The left arm of a toy robot lifts on a ball inside a two-part socket, and the socket itself turns in the torso; this is the rear half, 60,000 a year. From the ball's centre, the torso's bearing (12.4 mm bore, 3.3 mm long) starts 23.5 mm inboard, and behind it a stop ring has windows for two keys, 4.5 mm wide and reaching 9 mm from the axis; a 10 by 1.5 mm O-ring must give friction there. The 26 mm ball has a fore-and-aft bore of 7.2 mm in front widening to 7.7 mm, in a hub that reaches 12.2 mm back, and an 11 mm neck that swings from 10 to 100 degrees out from hanging; the front half has two 4.6 mm posts for 2.3 mm screws, one on the ball's axis, ending 7 mm ahead of the centre, and one 17.2 mm inboard, ending 1.2 mm behind it, a cover with a 7.6 mm square hole sits behind, and a child may force the hand, 105 mm away, with 30 N.

The front-to-back seam cuts the torso's journal and the neck's slot in half, so a moulded PC/ABS half shell opens straight and needs no slides.

- Ball: the part carries the whole axle, 7 mm at its tip and thicker toward its root, in step with the ball's bore. It is hollow, so a screw from behind reaches the front half's post there and draws the socket together; a second screw closes the stub.
- Neck: half of a slot 11.8 mm wide. Its ends are the stops at 10 and 100 degrees.
- Torso: half of a 12.2 mm journal with a 10 mm groove. The O-ring has 1.2 mm of room, so it is squeezed by 20 %. The keys run 3 mm past the flange into the stop ring.
- Cover: a flat 14 mm behind the centre, with a 7.5 mm square key.

The groove is the weak section. Forced up at full lift, the journal sees about 3.9 N m, or 42 MPa. ABS yields at about 40 to 45 MPa, so in ABS the groove would have no reserve and could break. This half is therefore moulded in a PC/ABS blend, which yields at about 54 MPa, 1.3 times that stress. The front half carries the rest of the journal at the same stress, so it must have the same blend before the two are made, or it could still break there. Its designer is asked for this, and the journal must still be tested. The blend takes the screws in the front half's 4.6 mm posts as ABS does; plain polycarbonate is stronger, but tends to crack round them.

The part in build123d (millimetres):

```python
"""Shoulder back left, moulded in a PC/ABS blend for the sake of the journal's groove."""

import math
from functools import cache
from build123d import *

WALL = 1.8
DRAFT = 1
RIB_DRAFT = 0.7
PIN_DRAFT = 0.6
CLEAR_D = 2.5
POST_D = 4.6
WELL_D = 4.9
WELL_BOSS_D = 7.3
SEAT, SPIGOT = 1.6, 1.2  # plastic under a head; how far the post in the stub enters its socket
JOURNAL_D = 12.2
PIVOT_BORE = 5
FLANGE_D = 14.4
RING_BORE = 10
RING_GROOVE = 2
BEARING_LENGTH, PAD, END_PLAY = 3.3, 5.2, 0.15
KEYS, KEY_WIDTH, KEY_REACH = (0, 180), 4.5, 9
HORN = 3
TORSO_Y = 1
SHOULDER = (48, TORSO_Y, 202)
LIFT_RANGE = (10, 100)
ARMHOLE_X = 24.5
SOCKET_D = 33
SOCKET_FLAT = 14
STUB_D = 19.4
SLOT_WIDTH = 11.8
BALL_NECK_D = 11
LIFT_AXIS, LIFT_JOINT, STUB_SCREW, STUB_JOINT = (0, 0), -7, (-17.2, 0), SPIGOT
HOOD_KEY = 7.5
ELBOW_PIN_D = 7
X = Vector(1, 0, 0)
Z = Vector(0, 0, 1)
CUT = Mode.SUBTRACT


def slope(degrees):
    return math.tan(math.radians(degrees))


def polar(radius, degrees, centre=(0, 0)):
    return (centre[0] + radius * math.cos(math.radians(degrees)), centre[1] + radius * math.sin(math.radians(degrees)))


def spot(axis, u, v, h):
    """The point at height h along an axis; u and v are the other two coordinates, in the order x, y, z."""
    return Vector(*{"x": (h, u, v), "y": (u, h, v), "z": (u, v, h)}[axis])


def rect(u0, u1, v0, v1, radius=0):
    return [(u0, v0, radius), (u1, v0, radius), (u1, v1, radius), (u0, v1, radius)]


def outline(axis, corners, h, grow=0):
    """A closed wire through corners (u, v) or (u, v, radius), moved outward by grow."""
    points = [Vector(c[0], c[1]) for c in corners]
    hand = math.copysign(1, sum(a.cross(b).Z for a, b in zip(points, points[1:] + points[:1])))
    ways = [(b - a).normalized() for a, b in zip(points, points[1:] + points[:1])]
    bends = []
    for k, (point, corner) in enumerate(zip(points, corners)):
        come, go = ways[k - 1], ways[k]
        turn = hand * math.atan2(come.cross(go).Z, come.dot(go))
        out = (come + go).normalized().cross(Z) * hand
        point += out * (grow / math.cos(turn / 2))
        radius = max(corner[2] + math.copysign(1, turn) * grow, 0.1) if len(corner) > 2 and corner[2] else 0
        run, sag = radius * abs(math.tan(turn / 2)), math.copysign(radius * (1 / math.cos(turn / 2) - 1), turn)
        bends.append([spot(axis, p.X, p.Y, h) for p in ((point - come * run, point - out * sag, point + go * run) if radius else (point,))])
    edges = []
    for bend, following in zip(bends, bends[1:] + bends[:1]):
        edges += [Edge.make_three_point_arc(*bend)] if len(bend) > 1 else []
        edges.append(Edge.make_line(bend[-1], following[0]))
    return Wire(edges)


def prism(axis, corners, start, end, grow=0, draft=DRAFT):
    """An outline drawn from start to end along an axis; it narrows toward end by its draft."""
    base = outline(axis, corners, start, grow)
    if not draft:
        return Solid.extrude(Face(base), spot(axis, 0, 0, end - start))
    return Solid.make_loft([base, outline(axis, corners, end, grow - slope(draft) * abs(end - start))], ruled=True)


def turned(axis, at, profile):
    """A solid of revolution from (diameter, height) pairs, about the line along an axis through at."""
    across = Vector(*{"x": (0, 0.6, 0.8), "y": (0.6, 0, 0.8), "z": (0.8, 0.6, 0)}[axis])
    ring = [(0, profile[0][1])] * bool(profile[0][0]) + list(profile) + [(0, profile[-1][1])] * bool(profile[-1][0])
    section = Face(Wire.make_polygon([spot(axis, *at, h) + across * (d / 2) for d, h in ring]))
    return Solid.revolve(section, 360, Axis(spot(axis, *at, 0), spot(axis, 0, 0, 1)))


def rod(axis, at, d, start, end, draft=0):
    """A pin, boss or bore of diameter d at start; it narrows toward end by its draft."""
    return turned(axis, at, [(d, start), (d - 2 * slope(draft) * abs(end - start), end)])


def dome(axis, at, d, start, rise):
    """A spherical cap on a base of diameter d."""
    across = Vector(*{"x": (0, 0.6, 0.8), "y": (0.6, 0, 0.8), "z": (0.8, 0.6, 0)}[axis])
    foot, top = spot(axis, *at, start), spot(axis, *at, start + rise)
    rim = foot + across * (d / 2)
    arc = Edge.make_tangent_arc(top, across, rim)
    return Solid.revolve(Face(Wire([arc, Edge.make_line(rim, foot), Edge.make_line(foot, top)])), 360, Axis(foot, top - foot))


def block(x0, x1, y0, y1, z0, z1):
    return Solid.make_box(abs(x1 - x0), abs(y1 - y0), abs(z1 - z0), Plane((min(x0, x1), min(y0, y1), min(z0, z1))))


def clipped(body, *tools):
    return Part(body.intersect(Compound(tools)).solids())


def well_boss(axis, at, level, side, end):
    return rod(axis, at, WELL_BOSS_D, level - side * SPIGOT, end, -DRAFT)


def well(axis, at, level, side, socket=SPIGOT, reach=45):
    """The socket for the post, the screw's hole, and the well that its head lies in."""
    steps = [(POST_D + 0.3, -socket - 0.1), (POST_D + 0.2, 0), (CLEAR_D, 0), (CLEAR_D, SEAT), (WELL_D, SEAT), (WELL_D + 2 * slope(RIB_DRAFT) * reach, reach)]
    return turned(axis, at, [(d, level + side * h) for d, h in steps])


def key(turn):
    return block(0, KEY_REACH + 1, -KEY_WIDTH / 2, KEY_WIDTH / 2, -2, PAD + HORN + 1).rotate(Axis.Z, turn)


def journal(place, root=1, horn=0):
    """A pivot's journal along +z, with its O-ring groove, its flange, and the two keys (along x) that end its travel."""
    near, far, flange = (BEARING_LENGTH - RING_GROOVE) / 2, (BEARING_LENGTH + RING_GROOVE) / 2, BEARING_LENGTH + END_PLAY
    steps = [(PIVOT_BORE, -root), (JOURNAL_D, -root), (JOURNAL_D, near - 0.05), (RING_BORE, near), (RING_BORE, far), (JOURNAL_D, far + 0.05), (JOURNAL_D, flange),
             (2 * KEY_REACH, flange + 0.15), (2 * KEY_REACH, PAD + horn - 0.2), (PIVOT_BORE, PAD + horn)]
    plan = pivot_hub(FLANGE_D, JOURNAL_D, PAD - 0.05).fuse(*map(key, KEYS))
    return clipped(turned("z", (0, 0), steps), plan).moved(place)


def pivot_hub(flange, horn, back):
    return turned("z", (0, 0), [(flange, -2), (flange, back), (horn, back + 0.1), (horn, PAD + HORN + 1)])


def pivot_bore(place, back):
    return rod("z", (0, 0), PIVOT_BORE, -back, PAD + HORN + 1).moved(place)


def rib(axis, corners, side):
    """A rib that runs from the seam to the shell, and thickens toward it."""
    return prism(axis, corners, -side, side * 35, -slope(PIN_DRAFT), -PIN_DRAFT)


def half_space(axis, side):
    return block(*(v for c in "xyz" for v in ((0, side * 300) if c == axis else (-300, 300))))


def facing(origin, x, z):
    return Location(Plane(origin, x_dir=x, z_dir=z))


STUB_END = ARMHOLE_X - SHOULDER[0]
SHOULDER_PIVOT = facing((STUB_END, 0, 0), -Z, -X)
SOCKET_FLOOR = SOCKET_FLAT - WALL


def shoulder_body(side, inset=0):
    with BuildPart() as body:
        add(dome("y", (0, 0), SOCKET_D - 2 * inset, 0, side * (SOCKET_D / 2 - inset)))
        stub = [(STUB_D - 2 * inset, -6), (STUB_D - 2 * inset, STUB_END + 3.7), (STUB_D - 4 - 2 * inset, STUB_END + 0.25 + inset), (4, STUB_END + inset)]
        add(clipped(turned("x", (0, 0), stub), half_space("y", side)))
        add(block(-20, 20, side * (SOCKET_FLAT - inset), side * 20, -20, 20), mode=CUT)
    return body.part


def hood_key(grow=0):
    half = HOOD_KEY / 2 + grow
    return rect(-half, half, -half, half, 1)


def neck_slot(side):
    """The slot in which the ball's neck swings out to the side; its two ends are the stops."""
    low, high = (lift - 90 for lift in LIFT_RANGE)
    edge = lambda turn, way, out: polar(BALL_NECK_D / 2, turn + way * 90, polar(out, turn))
    corners = [edge(low, -1, 4), edge(low, -1, 20), polar(29, (low + high) / 2), edge(high, 1, 20), edge(high, 1, 4)]
    half = SLOT_WIDTH / 2
    return Solid.make_loft([outline("y", corners, side * y, grow) for y, grow in ((-1, 0.02), (half - 1.6, -0.07), (half - 0.5, -0.55), (half, -1.6))], ruled=True)


def shoulder_notches(side):
    return [neck_slot(side), pivot_bore(SHOULDER_PIVOT, 0.6)]


def shoulder_half(side, boss):
    """Half of the socket that the ball turns in, with half of the journal on which the whole arm swings forward."""
    with BuildPart() as room:
        add(shoulder_body(side, WALL))
        add([boss, rib("y", rect(STUB_END, STUB_SCREW[0], -2, 2), side)], mode=CUT)
    with BuildPart() as part:
        add(shoulder_body(side))
        add([clipped(journal(SHOULDER_PIVOT, horn=HORN), half_space("y", side)), prism("y", hood_key(), side * 13.5, side * (SOCKET_FLAT + 1.5), draft=0)])
        add(room.part, mode=CUT)
        add(shoulder_notches(side), mode=CUT)
    return part.part


@cache
def make_shoulder_back_left():
    with BuildPart() as part:
        add(shoulder_half(1, well_boss("y", STUB_SCREW, STUB_JOINT, 1, 20)))
        add(rod("y", LIFT_AXIS, ELBOW_PIN_D, 0.2 - SOCKET_FLOOR, SOCKET_FLOOR + 0.5, -PIN_DRAFT))  # the ball's axle
        add([well("y", STUB_SCREW, STUB_JOINT, 1), well("y", LIFT_AXIS, LIFT_JOINT, 1, SOCKET_FLOOR + LIFT_JOINT)], mode=CUT)
    return part.part


result = make_shoulder_back_left()
```
